This is the upper body of a rail-mounted relay socket, at most 18 mm wide, insulating five 250 V paths, three of them at 10 A; it must be V-0, finger-safe and good for 100 °C, and we need 300,000 a year. Measured from the left end (x) and the foot (z), M3 clamp screws with 5.6 mm heads stand at x 6.0, 14.8, 23.3, 68.4 and 78.1 over pads at z 10.0, 23.1, 36.2, 23.5 and 10.0, each with an 8.4 mm wide plate, a 5.8 mm square nut below and two wires from the nearer end, and all of this loads from underneath before a floor part snaps in. The relay rests at z 29.9 with 4.75 x 0.5 blades crosswise at x 28.85, 34.05 and 39.25 and lengthwise at x 52.0, 3.75 either side of the middle, and beside it an 8.4 mm wide lever on 2.8 mm stubs swings about x 59.7, z 32.5 and must click at both ends; its teeth for that are 13.2 mm across, 10.5 above the pivot. Each pad's 0.8 mm strip ends in a tang under its blade, at z 12.8 to 17.3. A 35 mm rail lies between x 23.6 and 59.0, up to z 3.4; the floor part's barbs catch at x 19.2 and 64.0, its 6.6 mm wide sprung latch comes out at the right end, and an M3 panel screw can go down at x 45.1.

Five screws that stand higher toward the middle, with wires from the ends, make a staircase at each end and a relay deck between. Injection-moulded PBT-GF30 V0 suits the heat and the volume. The mould cores it from below, which is also how the conductors go in, and slides form the side windows and wire entries.

Outer walls are 1.0 mm at the foot; the draft brings the sides to 1.4 mm at the tower's top, and the ends are 2.4 to 2.9 mm thick at the wire entries. Each terminal has a pocket 6.0 mm long, whose cross walls stop the nut turning. The 5.1 mm driver hole is smaller than the screw's head, so the screw cannot fall out. Each wire entry narrows from about 4.3 x 4.6 to 2.9 x 3.2 mm and guides the strands under the plate.

Ribs hang between the contacts to lengthen the path between live parts. The blade slots, three one way and two the other, let the relay in only one way round. Beside the lever stand two guides 1.0 mm thick with 0.5 mm pads; they spring aside as the lever passes and give the click.

CAD program (FreeCAD, mm):

```python
"""Housing."""

import math

import FreeCAD as App
import Part
from FreeCAD import Vector

LENGTH, WIDTH, WALL, DRAFT = 84.1, 15.6, 1.0, 0.5
LOW_TOP, MID_TOP, TOWER_TOP, COIL_TOP = 20.2, 33.3, 46.4, 33.7
STEP_X, SLOPE_RUN, SLOPE_FALL = (0, 8.8, 17.8), 4.6, 1.5
TOWER_END, COIL_START, COIL_END, COIL_CHAMFER = 27.4, 64.3, 74.4, 1.4
BROW_RUN, BROW_FALL, BROW_R = 5.7, 2.0, 12
DECK_Z, RELAY_Z, ISLAND_END, LEDGE_X = 28.9, 29.9, 42.2, 47.7
GUIDE_L, GUIDE_T, GUIDE_Y, GUIDE_TOP, EDGE_BREAK = 6.2, 1.0, WIDTH / 2 - 0.15, 44.4, 0.25
LUG_X, LUG_L, LUG_T, LUG_H = (67.2, 71.5), 2.2, 1.3, 1.0
WINDOW_X, WINDOW_L, WINDOW_Z, WINDOW_H = (19.2, 64.0), 4.9, 1.8, 2.9
RAIL_X = 23.6
RAIL_W = 35.4
RAIL_Z = 3.4
BOSS_X = 45.1
BORE_D, COUNTERBORE_D, COUNTERBORE_Z = 3.5, 6.2, 8.0  # for an M3 panel screw (ISO 7045)
DECK_T = 1.0
ISLAND_W = 6.4
LEDGE_W = 2.0
RIM_Z = 6.0
RIB = 0.9
RIB_Z = 10.5
CROSS_WALL = 1.25
FIT = 0.1
PLAY = 0.2
FLOAT = 0.25
CORNER_R = 0.5
RAIL_END = RAIL_X + RAIL_W
BLADE_X, BLADE_PITCH, COIL_BLADE_X, COIL_BLADE_Y, SLOT_L, SLOT_W = 28.85, 5.2, 52.0, 3.75, 5.0, 1.0
ROW_X = [BLADE_X + i * BLADE_PITCH for i in range(3)]
SCREW_L = 6.0
HEAD_H = 2.0
PLATE_H = 1.7
NUT_H = 3.0
ROOF, HEADROOM, DRIVER_D, POCKET_L, POCKET_W, LEAD_IN = 2.6, 0.4, 5.1, 6.0, 8.8, 0.4
ENTRY_W, ENTRY_H, FUNNEL_L, FUNNEL_ANGLE = 2.9, 3.2, 1.2, 30
STRIP_T = 0.8
TANG_Z = 12.8
TANG_H = 4.5
RIVET_Z = TANG_Z + TANG_H / 2
CLIP_WALL = (SLOT_L + RIB) / 2 + PLAY
LIFT = SCREW_L - PLATE_H - STRIP_T  # the thread leaves the nut here, with the head still short of the roof
PAD_DROP, NUT_DROP = ROOF + HEADROOM + LIFT + HEAD_H + PLATE_H, STRIP_T + NUT_H
TERMINALS = {  # screw x, pad z, side of the web, contact x, contact y
    "11": (6.0, LOW_TOP - PAD_DROP, -1, ROW_X[2], 0),
    "14": (14.8, MID_TOP - PAD_DROP, 1, ROW_X[1], 0),
    "12": (23.3, TOWER_TOP - PAD_DROP, -1, ROW_X[0], 0),
    "A1": (68.4, COIL_TOP - PAD_DROP, 1, COIL_BLADE_X, COIL_BLADE_Y),
    "A2": (78.1, LOW_TOP - PAD_DROP, -1, COIL_BLADE_X, -COIL_BLADE_Y),
}
PADS = [(x, z) for x, z, *_ in TERMINALS.values()]
CONTACTS = [App.Placement(Vector(x, y, RIVET_Z), App.Rotation(Vector(0, 0, 1), -90 if y else 90 - 90 * side))
            for _, _, side, x, y in TERMINALS.values()]  # +y: the tang's root
PIVOT_X = 59.7
PIVOT_Z = 32.5
ARM_W = 8.4
TOE_W = 2.6
TOE_DEPTH = 7.0
HUB_R = 2.8
STUB_D, STUB_L, BEARING_R, BEARING_TOP = 2.8, 1.0, 2.7, 35.9
WELL_X, TROUGH_T, TROUGH_Z = 56.5, 0.8, PIVOT_Z - TOE_DEPTH - 0.7
WELL_L = PIVOT_X + HUB_R - WELL_X
WELL_W = ARM_W + 2 * FIT
TROUGH_W = TOE_W + 2 * PLAY
DETENT_X = 59.55
DETENT_L = 3.2
DETENT_H = 0.5
DETENT_RAMP = 30
DETENT_Y, FLEX_Z = GUIDE_Y - GUIDE_T - DETENT_H, 34.9
LATCH_TOP = 3.2
LATCH_W = 6.6
TONGUE_W = 1.4
TONGUE_X = LENGTH - WALL
SIDES = (-1, 1)
CORNERS = ((-1, -1), (1, -1), (1, 1), (-1, 1))


def lean(height):
    return height * math.tan(math.radians(DRAFT))


def frustum(base, tip):
    """A solid between two outlines in parallel planes, corner to corner."""
    faces = [Part.Face(Part.makePolygon([*outline, outline[0]])) for outline in (base, tip)]
    for i in range(len(base)):
        faces.append(Part.Face(Part.makePolygon([base[i - 1], base[i], tip[i], tip[i - 1], base[i - 1]])))
    return Part.Solid(Part.Shell(faces))


def rectangle(x, y, length, width, z):
    """The corners of a level rectangle about x, y."""
    return [Vector(x + i * length / 2, y + j * width / 2, z) for i, j in CORNERS]


def trapezoid(x, z, width, height, angle):
    """Points in x and z, with the wide side at z; a negative height points it down."""
    inset = abs(height) / math.tan(math.radians(angle))
    return [(x - width / 2, z), (x + width / 2, z),
            (x + width / 2 - inset, z + height), (x - width / 2 + inset, z + height)]


def prism(outline, y, width):
    """An outline in x and z, extruded from y toward +y."""
    points = [Vector(x, y, z) for x, z in outline]
    return Part.Face(Part.makePolygon([*points, points[0]])).extrude(Vector(0, width, 0))


def drafted(x, y, length, width, tip_z, root_z):
    """A block with these sizes at its tip, which grows by the draft toward its root."""
    grow = 2 * lean(abs(root_z - tip_z))
    return frustum(rectangle(x, y, length + grow, width + grow, root_z), rectangle(x, y, length, width, tip_z))


def inner_outline(z):
    """The inside of the outer walls at this height, with round corners."""
    x, y = LENGTH / 2 - WALL - CORNER_R, WIDTH / 2 - WALL - CORNER_R
    arcs = [Part.makeCircle(CORNER_R - lean(z), Vector(LENGTH / 2 + i * x, j * y, z), Vector(0, 0, 1), angle, angle + 90)
            for i, j, angle in ((1, 1, 0), (-1, 1, 90), (-1, -1, 180), (1, -1, 270))]
    edges = []
    for arc, following in zip(arcs, arcs[1:] + arcs[:1]):
        edges += [arc, Part.makeLine(arc.valueAt(arc.LastParameter), following.valueAt(following.FirstParameter))]
    return Part.Wire(edges)


def housing_hollow():
    """The room inside the housing, open downward."""
    (x11, z11), (x14, z14), (x12, z12), (_, za1), (xa2, _) = PADS
    behind = POCKET_L / 2 + CROSS_WALL  # the cross walls reach down the whole nut and keep it from turning
    halls = [(0, LENGTH, z11 - NUT_DROP), (x11 + behind, x12, z14 - NUT_DROP), (x14 + behind, x12, z12 - NUT_DROP),
             (x12, COIL_START, DECK_Z - DECK_T), (x12, xa2 - behind, za1 - NUT_DROP)]  # from, to, ceiling
    rooms = [drafted((start + end) / 2, 0, end - start, WIDTH, ceiling, 0) for start, end, ceiling in halls]
    for x, z, side, clip_x, _ in TERMINALS.values():
        rooms.append(drafted(x, 0, POCKET_L, WIDTH, z + PAD_DROP - ROOF, 0))
        lead_x = x - LEAD_IN * (z > MID_TOP)  # the tower's back wall has none
        length, width, height = POCKET_L + 2 * LEAD_IN, 2 * WIDTH, 2 * LEAD_IN
        shrink = 2 * height * math.tan(math.radians(30))
        rooms.append(frustum(rectangle(lead_x, 0, length, width, z - NUT_DROP),
                             rectangle(lead_x, 0, length - shrink, width - shrink, z - NUT_DROP + height)))
        if z < LOW_TOP:  # the low strips pass their cross walls
            rooms.append(drafted(x + math.copysign(POCKET_L / 2, clip_x - x), side * WIDTH / 2,
                                 3 * CROSS_WALL, WIDTH - POCKET_W, z - WALL, 0))
    hollow = rooms[0].multiFuse(rooms[1:])
    hollow = hollow.common(Part.makeLoft([inner_outline(0), inner_outline(TOWER_TOP)], True, True))

    def wall(x, y, length, width, bottom=RIB_Z, top=DECK_Z):
        return drafted(x, y, length, width, bottom, top)

    row_start, row_end = TOWER_END - WALL / 2, ROW_X[2] + BLADE_PITCH / 2
    walls = [wall(x + BLADE_PITCH / 2, 0, RIB, 2 * CLIP_WALL) for x in ROW_X[:2]]
    walls += [wall(row_end, 0, RIB, WIDTH), wall(COIL_BLADE_X, 0, 2 * CLIP_WALL, RIB)]
    for side in SIDES:
        walls += [wall((row_start + row_end) / 2, side * CLIP_WALL, row_end - row_start, RIB),
                  wall(COIL_BLADE_X + side * CLIP_WALL, 0, RIB, WIDTH)]
        walls += [wall(x, side * (POCKET_W + RIB) / 2, POCKET_L + RIB, RIB, z, z + PAD_DROP) for x, z in PADS]  # guide the wire, hold the pad down
    for start, end, width in ((BOSS_X, WELL_X, TROUGH_W + 2 * TROUGH_T),  # round the lever's trough and well
                              (COIL_BLADE_X + CLIP_WALL, COIL_START + WALL / 2, WELL_W + 2 * WALL)):
        walls.append(wall((start + end) / 2, 0, end - start, width, TROUGH_Z - WALL))
    hollow = hollow.cut(walls)

    # a slot sets each tang under its blade, and holds it down when the relay is pulled
    half, mouth = STRIP_T / 2 + FIT, RIB_Z - RIVET_Z
    slot = prism([(half, TANG_H / 2), (-half, TANG_H / 2), (-half - FIT / 2, mouth + 2), (-2 * half, mouth),
                  (2 * half, mouth), (half + FIT / 2, mouth + 2)], CLIP_WALL - RIB, 2 * RIB)
    hollow = hollow.multiFuse([slot.transformed(place.toMatrix()) for place in CONTACTS])

    # tube for the panel screw
    radius = COUNTERBORE_D / 2 + RIB
    return hollow.cut(Part.makeCone(radius, radius + lean(DECK_Z - RIM_Z), DECK_Z - RIM_Z, Vector(BOSS_X, 0, RIM_Z)))


def wire_entries():
    """Two for each pocket, one on each side of its screw: a funnel, and before it a shroud for the insulation."""
    shroud_l = POCKET_L / 2 - FUNNEL_L + FIT
    flare = FUNNEL_L * math.tan(math.radians(FUNNEL_ANGLE))
    sections = ((0, 0), (FUNNEL_L, flare),
                (FUNNEL_L + shroud_l, flare + shroud_l * math.tan(math.radians(2 * DRAFT))))  # reach, growth
    entries = []
    for x, z in PADS:
        out = -1 if x < BOSS_X else 1
        for side in SIDES:
            y = side * (POCKET_W - ENTRY_W - FIT) / 2
            inner, middle, outer = [
                [Vector(x + out * (POCKET_L / 2 + reach), y + i * (ENTRY_W / 2 + grow),
                        z + FIT + ENTRY_H / 2 + j * (ENTRY_H / 2 + grow)) for i, j in CORNERS]
                for reach, grow in sections]
            entries += [frustum(inner, middle), frustum(middle, outer)]
    return entries


def pivot_hole():
    """Through the far bearing, where a pin pushes the lever's stub in to free it, and blind in the near one."""
    return Part.makeCylinder((STUB_D + PLAY) / 2, WIDTH,
                             Vector(PIVOT_X, -ARM_W / 2 - STUB_L - 2 * PLAY, PIVOT_Z), Vector(0, 1, 0))


def guide():
    """The upright beside the lever, with the detent's pad on its inner face."""
    ramp = DETENT_H / math.tan(math.radians(DETENT_RAMP))
    outlines = []
    for z in (RELAY_Z, GUIDE_TOP):
        inset = lean(z - RELAY_Z)
        end = GUIDE_L / 2 - inset
        pad = DETENT_L / 2 - inset * math.tan(math.radians(DETENT_RAMP / 2))
        pad_y = DETENT_Y + inset
        face_y = pad_y + DETENT_H
        outlines.append([Vector(x, y, z) for x, y in (
            (PIVOT_X - end, face_y), (DETENT_X - pad - ramp, face_y), (DETENT_X - pad, pad_y),
            (DETENT_X + pad, pad_y), (DETENT_X + pad + ramp, face_y), (PIVOT_X + end, face_y),
            (PIVOT_X + end, GUIDE_Y - EDGE_BREAK), (PIVOT_X + end - EDGE_BREAK, GUIDE_Y),
            (PIVOT_X - end + EDGE_BREAK, GUIDE_Y), (PIVOT_X - end, GUIDE_Y - EDGE_BREAK))])
    return frustum(*outlines)


def bearing():
    """The block at the guide's foot that takes the lever's stub; its ramp bends the lever's leg in."""
    face, wall = WELL_W / 2, GUIDE_Y - GUIDE_T / 2
    points = [Vector(PIVOT_X - BEARING_R, y, z) for y, z in (
        (face, DECK_Z), (wall, DECK_Z), (wall, FLEX_Z), (DETENT_Y - 2 * PLAY, FLEX_Z), (face + STUB_L + 0.3, BEARING_TOP),
        (face + STUB_L, BEARING_TOP), (face, BEARING_TOP - 1.7))]
    block = Part.Face(Part.makePolygon([*points, points[0]])).extrude(Vector(2 * BEARING_R, 0, 0))
    arch = prism(trapezoid(PIVOT_X, DECK_Z, 2 * BEARING_R, BEARING_TOP - DECK_Z, 89), 0, WIDTH)
    arch = arch.makeFillet(BEARING_R / 2, [e for e in arch.Edges
                                           if e.BoundBox.ZMin > BEARING_TOP - 0.01 and e.BoundBox.YLength > 1])
    return block.common(arch)


def nose():
    """The low end of the housing under its brow, with the edges broken."""
    knee, brow = Vector(LENGTH - BROW_RUN, 0, LOW_TOP), Vector(LENGTH - lean(LOW_TOP), 0, LOW_TOP - BROW_FALL)
    chord = brow - knee
    normal = Vector(-chord.z, 0, chord.x) * (1 / chord.Length)
    centre = (knee + brow) * 0.5 - normal * math.sqrt(BROW_R ** 2 - (chord.Length / 2) ** 2)
    top = centre + Vector(0, 0, BROW_R)
    arc = Part.Arc(top, centre + normal * BROW_R, brow).toShape()
    lines = Part.makePolygon([brow, Vector(LENGTH, 0, 0), Vector(COIL_END, 0, 0), Vector(COIL_END, 0, top.z), top])
    profile = Part.Face(Part.Wire([arc, *lines.Edges]))
    block = profile.translated(Vector(0, -WIDTH / 2, 0)).extrude(Vector(0, WIDTH, 0))
    block = block.makeFillet(CORNER_R, [e for e in block.Edges if e.CenterOfMass.distanceToPoint(brow) < 0.01])
    return block.makeChamfer(EDGE_BREAK, [
        e for e in block.Edges if e.BoundBox.YLength < 0.01
        and e.CenterOfMass.x > COIL_END + 0.01 and e.CenterOfMass.z > 0.01])


tops, steps = (LOW_TOP, MID_TOP, TOWER_TOP), []
for x, foot, top in zip(STEP_X, (0, *tops), tops):
    steps += [(x, foot), (x + lean(top - foot), top - SLOPE_FALL), (x + SLOPE_RUN, top)]
tower = (TOWER_END - lean(TOWER_TOP - DECK_Z), TOWER_TOP)
shoulder = (COIL_END - lean(COIL_TOP - LOW_TOP), COIL_TOP - COIL_CHAMFER)
housing = prism([(LENGTH + WALL, 0), (RAIL_END + lean(RAIL_Z), 0), (RAIL_END, RAIL_Z), (RAIL_X, RAIL_Z),
                 (RAIL_X - lean(RAIL_Z), 0), *steps, tower, (TOWER_END, DECK_Z),
                 (COIL_START - lean(COIL_TOP - DECK_Z), DECK_Z), (COIL_START, COIL_TOP),
                 (COIL_END - COIL_CHAMFER, COIL_TOP), shoulder, (COIL_END, LOW_TOP), (LENGTH + WALL, LOW_TOP)],
                -WIDTH / 2, WIDTH)
rounded = [Vector(x, 0, z) for x, z in (*steps[1::3], tower, shoulder)]
housing = housing.makeFillet(CORNER_R, [e for e in housing.Edges
                                        if any(e.CenterOfMass.distanceToPoint(p) < 0.01 for p in rounded)])
housing = housing.makeChamfer(EDGE_BREAK, [
    e for e in housing.Edges if e.BoundBox.YLength < 0.01 and e.CenterOfMass.z > RAIL_Z + WALL
    and not TOWER_END < e.CenterOfMass.x < COIL_END - COIL_CHAMFER])

# trim the low end to its brow
trim_x = LENGTH - BROW_RUN - CORNER_R
trim = Part.makeBox(LENGTH + 2 * WALL - trim_x, WIDTH, LOW_TOP + WALL, Vector(trim_x, -WIDTH / 2, 0))
housing = housing.cut(trim.cut(nose()))
housing = housing.cut(housing_hollow())

# relay seat: an island with a lead-in at each blade, and two ledges
island = prism([(TOWER_END - WALL / 2, DECK_Z), (ISLAND_END, DECK_Z), (ISLAND_END - 0.3, RELAY_Z),
                (TOWER_END - WALL / 2, RELAY_Z)], -ISLAND_W / 2, ISLAND_W)
island = island.cut([prism(trapezoid(x, RELAY_Z, 2.2, DECK_Z - RELAY_Z, 72), -WIDTH / 2, WIDTH) for x in ROW_X])
ledges = [Part.makeBox(COIL_START - LEDGE_X, LEDGE_W, RELAY_Z - DECK_Z, Vector(LEDGE_X, y, DECK_Z))
          for y in (-WIDTH / 2, WIDTH / 2 - LEDGE_W)]
housing = housing.multiFuse([island, *ledges])
blades = [(x, 0, SLOT_W, SLOT_L) for x in ROW_X]  # blade slots
blades += [(COIL_BLADE_X, side * COIL_BLADE_Y, SLOT_L, SLOT_W) for side in SIDES]
grow = 2 * DECK_T * math.tan(math.radians(8))
cuts = [frustum(rectangle(x, y, length, width, DECK_Z - DECK_T),
                rectangle(x, y, length + grow, width + grow, DECK_Z)) for x, y, length, width in blades]
depth = RELAY_Z - COUNTERBORE_Z
cuts.append(Part.makeCone(COUNTERBORE_D / 2, COUNTERBORE_D / 2 + lean(depth), depth, Vector(BOSS_X, 0, COUNTERBORE_Z)))
cuts.append(Part.makeCylinder(BORE_D / 2, 2 * (COUNTERBORE_Z - RIM_Z), Vector(BOSS_X, 0, RIM_Z)))
housing = housing.cut(cuts)

uprights = [guide(), bearing()]
uprights += [upright.mirror(Vector(0, 0, 0), Vector(0, 1, 0)) for upright in uprights]
housing = housing.multiFuse(uprights)

# the lever's well, whose end walls stop its legs, and the trough for its toe and stem
well = drafted(WELL_X + WELL_L / 2, 0, WELL_L, WELL_W, TROUGH_Z, GUIDE_TOP)
trough_end = WELL_X + WELL_L + WALL / 2
trough = drafted((BOSS_X + trough_end) / 2, 0, trough_end - BOSS_X, TROUGH_W, TROUGH_Z, RELAY_Z)
housing = housing.cut([well, trough, pivot_hole()])

# rib and lugs on the upper coil step
ribs = [Part.makeBox(0.6, WIDTH, 0.7, Vector(COIL_START, -WIDTH / 2, COIL_TOP))]
for y in (-WIDTH / 2, WIDTH / 2 - LUG_T):
    ribs += [prism(trapezoid(x, COIL_TOP, LUG_L, LUG_H, 68), y, LUG_T) for x in LUG_X]
housing = housing.multiFuse(ribs)

# for a size 1 driver; their lips keep the screws captive
cuts = [Part.makeCylinder(DRIVER_D / 2, ROOF, Vector(x, 0, z + PAD_DROP - ROOF)) for x, z in PADS]
housing = housing.cut(cuts + wire_entries())

# windows, with their outer edges broken
cuts = []
for x in WINDOW_X:
    cuts.append(Part.makeBox(WINDOW_L, WIDTH, WINDOW_H, Vector(x - WINDOW_L / 2, -WIDTH / 2, WINDOW_Z)))
    for side in SIDES:
        cuts.append(frustum(*[
            [Vector(x + i * (WINDOW_L / 2 + grow), side * (WIDTH / 2 - 0.15 + grow),
                    WINDOW_Z + WINDOW_H / 2 + j * (WINDOW_H / 2 + grow)) for i, j in CORNERS]
            for grow in (0, 0.15)]))
housing = housing.cut(cuts)

# opening for the latch; the tongue in it seats the spring and has a lead-in
latch_w, latch_h = LATCH_W + 2 * PLAY, LATCH_TOP + FLOAT
opening = Part.makeBox(2 * WALL, latch_w, latch_h, Vector(TONGUE_X - WALL, -latch_w / 2, 0))
tongue = prism([(TONGUE_X + 0.6, 0), (TONGUE_X + WALL, 0), (TONGUE_X + WALL, latch_h),
                (TONGUE_X - WALL, latch_h), (TONGUE_X - WALL, WALL + 0.6)], -TONGUE_W / 2, TONGUE_W)
housing = housing.cut(opening.cut(tongue))

result = housing.removeSplitter()
Part.show(result)
```
